Two AA cells give half of a small robot's supply; this part keeps them on its circuit board. Datum: the board's top at the holder's centre, x along the cells.

- Cells: up to 14.5 x 50.5 mm, at y = ±7.65, axes 8.35 mm up, pointing opposite ways; the one at y = -7.65 has its plus pole at +x.
- Each cell end meets a 3 mm tubular rivet on its axis, flange 0.4 mm thick, rolled over outside. One end has a spring, 6 N at 3 mm length.
- A 0.3 x 7 mm strip joins the rivets inside the +x end.
- Flat tags, 0.3 mm thick with 7 mm eyes, lie outside the -x end. Their legs enter the board at x = -28.25, y = ±2.2.
- The board has one 3.2 mm hole at the datum.
- Room: 32.5 wide, 16.5 high.
- Pupils change cells by hand.
- 4,000 a year.

Cells must snap in and out many times, so I mould it in PP, which bends without cracking. Four wings, two to a cell, wrap its outer side to 60 degrees above its axis. Slots at their ends free them to spring. Between them the side wall is only 7.4 mm high, for a finger.

A cell rolls in from the middle. The two fins between the cells are therefore low; only the one at the -x end rises higher, beyond the cells' ends. A ramp above each plus contact leads the nub into place.

The end walls are 1.8 mm thick and 54 mm apart inside. With strip, flange and a 50.3 mm cell, that leaves the spring its 3 mm. Recesses 0.7 mm deep take the tags and all or most of each rolled rivet end. A small ledge holds the strip until it is riveted.

The core reaches the wings' undersides through the floor, and a slide forms each end. One M3 screw between the cells holds the part down.

A cell put in the wrong way round still touches both contacts. The robot's other three cells then charge it, and it can leak or burst. The floor therefore has a + and a - under each cell, 15 mm from the middle, the + toward the cell's ramp. Their strokes are 5 mm long, 1 mm wide and sunk 0.3 mm, which leaves 0.9 mm of floor under them and 1 mm beside the openings below the wings. The marks show a pupil the right way, but they don't keep a reversed cell out.

The part in CadQuery (millimetres):

```python
"""Cell holder."""

import math
import cadquery as cq

SIDES = (1, -1)  # signs of the two ends along x, or of the two sides along y
DRAFT = 0.6  # degrees, on all mouldings
SLOPE = math.tan(math.radians(DRAFT))
M3_HOLE = 3.2
TAIL = 3
CELL_D = 14.3
CELL_NUB_D = 5.1
CELLS_APART = 15.3
HOLDER_L, HOLDER_W, HOLDER_H, HOLDER_FLOOR, HOLDER_END, HOLDER_CORNER = 57.6, 31.8, 15.4, 1.2, 1.8, 4.5
SIDE_H, WING_X, WING_ANGLE, WING_CORNER, CELL_PLAY = 7.4, (8.2, 24.4), 60, 2, 0.15
FIN_T, FIN_L, FIN_H, FIN_TALL_L = 1, 9.5, 14.8, 1.3  # the fin is tall only beyond the cells' ends, so that a cell rolls over it
RAMP_W, RAMP_WINDOW, LEDGE_W = 3, 1.8, 8  # a ramp over each plus contact, with a window in the floor under it; a ledge under the link strip
RECESS_D, RECESS_X = 7.4, 28.1
SLIT_W, SLIT_Z = 1, (7.5, 12.5)
MARK_X, MARK_L, MARK_W, MARK_DEPTH = 15, 5, 1, 0.3  # polarity marks, sunk into the floor under the cells
STRIP_T, STRIP_W, LEG_W, LEGS_APART = 0.3, 7, 0.9, 4.4
EYELET_FLANGE_H = 0.4
EYELET_HOLE = 3.2
CELL_Z = HOLDER_FLOOR + CELL_D / 2
INNER_X = HOLDER_L / 2 - HOLDER_END
RAMPS = [(1, CELL_Z + STRIP_W / 2 + 0.2, STRIP_T + EYELET_FLANGE_H - 0.05), (-1, CELL_Z + CELL_NUB_D / 2 + 0.4, EYELET_FLANGE_H - 0.05)]


def wing_arc(radius, angle):
    return CELLS_APART / 2 + radius * math.cos(math.radians(angle)), CELL_Z + radius * math.sin(math.radians(angle))


def trapezoid(width, height, x=0):
    """The corners of a drafted section that stands on the ground, centred on x."""
    low, high = width / 2, width / 2 - SLOPE * height
    return [(x - low, 0), (x + low, 0), (x + high, height), (x - high, height)]


def wing_rooms():
    """The rooms under the four wings, open through the floor."""
    inside = CELL_D / 2 + CELL_PLAY
    tip = wing_arc(inside, WING_ANGLE)
    return (
        cq.Workplane("YZ")
        .workplane(offset=WING_X[0] - 0.2)
        .moveTo(*wing_arc(inside, 0))
        .threePointArc(wing_arc(inside, WING_ANGLE / 2), tip)
        .lineTo(tip[0] - SLOPE * tip[1], 0)
        .lineTo(CELLS_APART / 2 + inside + SLOPE * CELL_Z, 0)
        .close()
        .extrude(WING_X[1] - WING_X[0] + 0.4)
        .mirror("XZ", union=True)
        .mirror("YZ", union=True)
    )


def ramp_room(s, low):
    """The room under a ramp, open through the floor."""
    x = s * (INNER_X + SLOPE * (low - CELL_Z) + 0.02 - RAMP_WINDOW / 2)
    spread = 2 * SLOPE * low
    return (
        cq.Workplane("XY", origin=(x, -s * CELLS_APART / 2, 0))
        .rect(RAMP_WINDOW + spread, RAMP_W + 0.2 + spread)
        .workplane(offset=low)
        .rect(RAMP_WINDOW, RAMP_W + 0.2)
        .loft(combine=True)
    )


def tag_recess(play):
    """Room for a terminal tag: an eye, and a leg that runs inward and down through the board."""
    inward, knee, foot = (CELLS_APART - LEGS_APART) / 2, 2.4 - CELL_Z, -CELL_Z - TAIL
    width = 2.4 + 2 * play
    return (
        cq.Workplane("YZ", origin=(-RECESS_X, -CELLS_APART / 2, CELL_Z))
        .circle(STRIP_W / 2 + play)
        .extrude(-HOLDER_END)
        .moveTo(inward / 2, knee / 2)
        .slot2D(math.hypot(inward, knee) + width, width, math.degrees(math.atan2(knee, inward)))
        .extrude(-HOLDER_END)
        .moveTo(inward, (knee + foot) / 2)
        .rect(LEG_W + 4 * play, knee - foot)
        .extrude(-HOLDER_END)
    )


def holder_recesses():
    """What is sunk into the end walls: at +x, and at -x, where the tags lie."""
    link_end = (
        cq.Workplane("YZ", origin=(RECESS_X, 0, 0))
        .pushPoints([(s * CELLS_APART / 2, CELL_Z) for s in SIDES])
        .circle(RECESS_D / 2)
        .extrude(HOLDER_END)
        .moveTo(0, sum(SLIT_Z) / 2)
        .slot2D(SLIT_Z[1] - SLIT_Z[0], SLIT_W, 90)
        .extrude(HOLDER_END)
    )
    tag_end = tag_recess((RECESS_D - STRIP_W) / 2).mirror("XZ", union=True)
    return link_end, tag_end


inside, side = CELL_D / 2 + CELL_PLAY, HOLDER_W / 2
outside = side - SLOPE * CELL_Z - CELLS_APART / 2

thickness = (
    cq.Workplane("XZ")
    .workplane(offset=-HOLDER_W)
    .polyline(trapezoid(HOLDER_END + SLOPE * CELL_Z, HOLDER_H, (HOLDER_L - HOLDER_END - SLOPE * CELL_Z) / 2))
    .close()
    .extrude(2 * HOLDER_W)
)
ends = (
    cq.Workplane("YZ")
    .polyline(trapezoid(HOLDER_W, HOLDER_H))
    .close()
    .extrude(HOLDER_L)
    .edges("|X")
    .edges(">Z")
    .fillet(HOLDER_CORNER)
    .intersect(thickness)
    .faces(">X")
    .edges("not <Z")
    .fillet(0.5)
    .mirror("YZ", union=True)
)

# floor, side walls and wings
wall_y = CELLS_APART / 2 + inside - CELL_PLAY / 2
holder = (
    cq.Workplane("YZ")
    .workplane(offset=-INNER_X - 0.5)
    .moveTo(*wing_arc(inside, 0))
    .lineTo(wall_y, CELL_Z - 0.5)
    .lineTo(wall_y - SLOPE * CELL_Z, HOLDER_FLOOR)
    .lineTo(0, HOLDER_FLOOR)
    .lineTo(0, 0)
    .lineTo(side, 0)
    .lineTo(*wing_arc(outside, 0))
    .threePointArc(wing_arc(outside, WING_ANGLE / 2), wing_arc(outside, WING_ANGLE))
    .lineTo(*wing_arc(inside, WING_ANGLE))
    .threePointArc(wing_arc(inside, WING_ANGLE / 2), wing_arc(inside, 0))
    .close()
    .extrude(2 * INNER_X + 1)
    .edges(cq.selectors.NearestToPointSelector((0, wall_y - SLOPE * CELL_Z, HOLDER_FLOOR)))
    .fillet(0.5)
    .mirror("XZ", union=True)
)

# the finger notch, and the slots that free the wings
lean = HOLDER_H * math.tan(math.radians(2))
for (x0, x1), (top0, top1) in [
    ((-WING_X[0], WING_X[0]), (-WING_X[0] - lean, WING_X[0] + lean)),
    ((WING_X[1], HOLDER_L / 2), (WING_X[1] - lean, HOLDER_L / 2)),
    ((-HOLDER_L / 2, -WING_X[1]), (-HOLDER_L / 2, -WING_X[1] + lean)),
]:
    gap = (
        cq.Workplane("XZ")
        .workplane(offset=-HOLDER_W)
        .polyline([(x0, SIDE_H), (x1, SIDE_H), (top1, SIDE_H + HOLDER_H), (top0, SIDE_H + HOLDER_H)])
        .close()
        .extrude(2 * HOLDER_W)
        .edges("|Y")
        .edges("<Z")
        .fillet(0.9)
    )
    holder = holder.cut(gap)
holder = (
    holder.edges()
    .filter(lambda e: e.Center().z > wing_arc(inside, WING_ANGLE)[1] and e.Length() < 2)
    .fillet(WING_CORNER)
)
holder = holder.union(ends).cut(wing_rooms())

for s, low, proud in RAMPS:  # they lead a cell's nub onto its contact
    corners = [(INNER_X - proud, low), (INNER_X + 0.5, low), (INNER_X + 0.5, HOLDER_H - 0.3), (INNER_X + 0.1, HOLDER_H - 0.3)]
    ramp = (
        cq.Workplane("XZ")
        .workplane(offset=s * CELLS_APART / 2 - RAMP_W / 2)
        .polyline([(s * x, z) for x, z in corners])
        .close()
        .extrude(RAMP_W)
    )
    holder = holder.union(ramp)

# the link strip stands here until it is riveted
ledge = cq.Workplane("XY", origin=(INNER_X, 0, 0)).box(
    2 * STRIP_T, LEDGE_W, CELL_Z - STRIP_W / 2, centered=(True, True, False)
)
holder = holder.union(ledge)
for s, low, _ in RAMPS:
    holder = holder.cut(ramp_room(s, low))

# between the cells; a cell rolls over them
fin_draft = (
    cq.Workplane("YZ")
    .workplane(offset=-HOLDER_L)
    .polyline(trapezoid(FIN_T + 0.06, HOLDER_H))
    .close()
    .extrude(2 * HOLDER_L)
)
fins = (
    cq.Workplane("XZ")
    .workplane(offset=-FIN_T)
    .polyline([
        (-INNER_X - 0.5, 0),
        (FIN_L - INNER_X, 0),
        (FIN_L - INNER_X - 0.3, SIDE_H),
        (FIN_TALL_L - INNER_X + 1.5, SIDE_H),
        (FIN_TALL_L - INNER_X + 0.3, SIDE_H + 1.5),
        (FIN_TALL_L - INNER_X, FIN_H),
        (-INNER_X - 0.5, FIN_H),
    ])
    .close()
    .polyline([(INNER_X - FIN_L - 3, 0), (INNER_X - 3, 0), (INNER_X - 3.3, SIDE_H), (INNER_X - FIN_L - 2.7, SIDE_H)])
    .close()
    .extrude(2 * FIN_T)
    .intersect(fin_draft)
)
holder = holder.union(fins)

for recess in holder_recesses():
    holder = holder.cut(recess)
eyelet_holes = (
    cq.Workplane("YZ")
    .workplane(offset=-HOLDER_L)
    .pushPoints([(s * CELLS_APART / 2, CELL_Z) for s in SIDES])
    .circle(EYELET_HOLE / 2)
    .extrude(2 * HOLDER_L)
)
holder = holder.cut(eyelet_holes)
holder = holder.cut(cq.Workplane("XY").workplane(offset=-1).circle(M3_HOLE / 2).extrude(HOLDER_H))

# a - at each end of both cells
minuses = (
    cq.Workplane("XY", origin=(0, 0, HOLDER_FLOOR))
    .rarray(2 * MARK_X, CELLS_APART, 2, 2)
    .box(MARK_L, MARK_W, 2 * MARK_DEPTH)
)
# a second stroke makes it a + toward the ramp
strokes = (
    cq.Workplane("XY", origin=(0, 0, HOLDER_FLOOR))
    .pushPoints([(s * MARK_X, -s * CELLS_APART / 2) for s in SIDES])
    .box(MARK_W, MARK_L, 2 * MARK_DEPTH)
)
holder = holder.cut(minuses).cut(strokes)

result = holder
```
